- Job: the horizontal top of an outdoor stand's leg frame. It carries one pivot pedestal of a drone dock.
- Datum: the middle of its top face.
- Legs: two 40 mm square mild-steel tubes, 2 mm wall, 3 mm corners, leaning out 30° from vertical. Their middle lines cross the beam's 131.5 mm either side of the datum, 20 mm down.
- Pedestal: 90 x 40 mm foot, lying along the beam on a 5 mm shim. It has two M8 threads, open downward, at ±28 mm, and two 4 mm dowels at ±14 mm that reach 3 mm below the shim.
- Load: 170 N down, and up to 54 N m about the pivot when the roof drives into its end stop.
- Weather: rain, full outdoor exposure.
- 2,400 a year.

The beam has to meet two leaning tubes and hold a bolted foot. I use the legs' own section, 40 x 40 x 2 S235 tube. With both tubes cut 30° from square, the walls meet all round and weld without a gusset. The top comes out 286 mm long.

The pedestal's threads open downward, so the bolts must come from below. The top wall has 9 mm holes at ±28 mm. Below them the bottom wall has 14 mm holes, which let the 13 mm screw heads in to bear under the top wall. Bolting through both walls would squeeze the tube. Two 4.2 mm holes at ±14 mm take the dowels. Bare S235 would rust in the rain, so the frame is painted once it is welded, with these two holes plugged to keep their fit.

The stop's 54 N m splits into 27 N m on each side, and the 170 N adds at most 170 x 263 / 4 = 11 N m. Over about 2,600 mm³ left at the bolt holes, 38 N m is 15 MPa, far below yield. The top wall works harder. The foot tips on its edge, 73 mm from the far bolt, which then pulls with 54,000 / 73 = 740 N. In the middle of a 2 mm wall held along both sides, that makes about 740 / 2² = 185 MPa. It is under the 235 MPa of S235, but with only a fifth to spare. Sawing and drilling need no special tools.

CAD program (build123d, mm):

```python
"""Leg beam. X runs along it and Y up; the origin is on the tube's middle line, 20 mm below the brief's datum."""

from math import cos, radians, sin, tan
from typing import NamedTuple
from build123d import *

DOWEL_CLEAR = 4.2
LEG = 40
LEG_WALL = 2
LEG_R = 3
SPLAY = 30
BEAM_L = 286
BEAM_AXIS_L = BEAM_L - LEG * tan(radians(SPLAY))
PED_BOLT_X = 28
PED_DOWEL_X = 14
CLEAR = {3: 3.4, 4: 4.5, 5: 5.5, 6: 6.6, 8: 9}
STANDING = (Align.CENTER, Align.CENTER, Align.MIN)
DOWN = (0, -1, 0)


class Drilling(NamedTuple):
    """A hole: its mouth, direction, size and depth; tapped with a pitch, blind, reamed or countersunk."""

    at: tuple
    along: tuple
    d: float
    depth: float
    pitch: float = 0
    blind: bool = False
    reamed: bool = False
    sunk: float = 0


def drill(holes):
    for hole in holes:
        with Locations(Plane(hole.at, z_dir=hole.along)):
            Cylinder(hole.d / 2, hole.depth, align=STANDING, mode=Mode.SUBTRACT)
            if hole.blind and hole.pitch:
                Cylinder((hole.d - hole.pitch) / 2, hole.depth + 3 * hole.pitch, align=STANDING, mode=Mode.SUBTRACT)
            elif hole.blind:
                with Locations((0, 0, hole.depth)):
                    Cone(hole.d / 2, 0, 0.3 * hole.d, align=STANDING, mode=Mode.SUBTRACT)
            if hole.sunk:
                Cone(hole.sunk / 2, hole.d / 2, (hole.sunk - hole.d) / 2, align=STANDING, mode=Mode.SUBTRACT)


def box_section(width, height, wall, radius=0):
    with BuildSketch(Plane.YZ) as section:
        if radius:
            RectangleRounded(width, height, radius)
            RectangleRounded(width - 2 * wall, height - 2 * wall, radius - wall, mode=Mode.SUBTRACT)
        else:
            Rectangle(width, height)
            Rectangle(width - 2 * wall, height - 2 * wall, mode=Mode.SUBTRACT)
    return section.sketch


LEG_BEAM_HOLES = [
    *[Drilling((x, s * LEG / 2, 0), (0, -s, 0), d, LEG_WALL + 1) for x in (-PED_BOLT_X, PED_BOLT_X) for s, d in ((1, CLEAR[8]), (-1, 14))],
    *[Drilling((x, LEG / 2, 0), DOWN, DOWEL_CLEAR, LEG_WALL + 1) for x in (-PED_DOWEL_X, PED_DOWEL_X)],
]
section = box_section(LEG, LEG, LEG_WALL, LEG_R)
length = BEAM_AXIS_L
mitres = (SPLAY, SPLAY)
holes = LEG_BEAM_HOLES

with BuildPart() as piece:
    extrude(section, length / 2 + (LEG if any(mitres) else 0), both=True)
    for end, mitre in zip((-1, 1), mitres) if any(mitres) else ():
        split(bisect_by=Plane((end * length / 2, 0, 0), z_dir=(end * cos(radians(mitre)), -sin(radians(mitre)), 0)), keep=Keep.BOTTOM)
    drill(holes)

result = piece.part
```
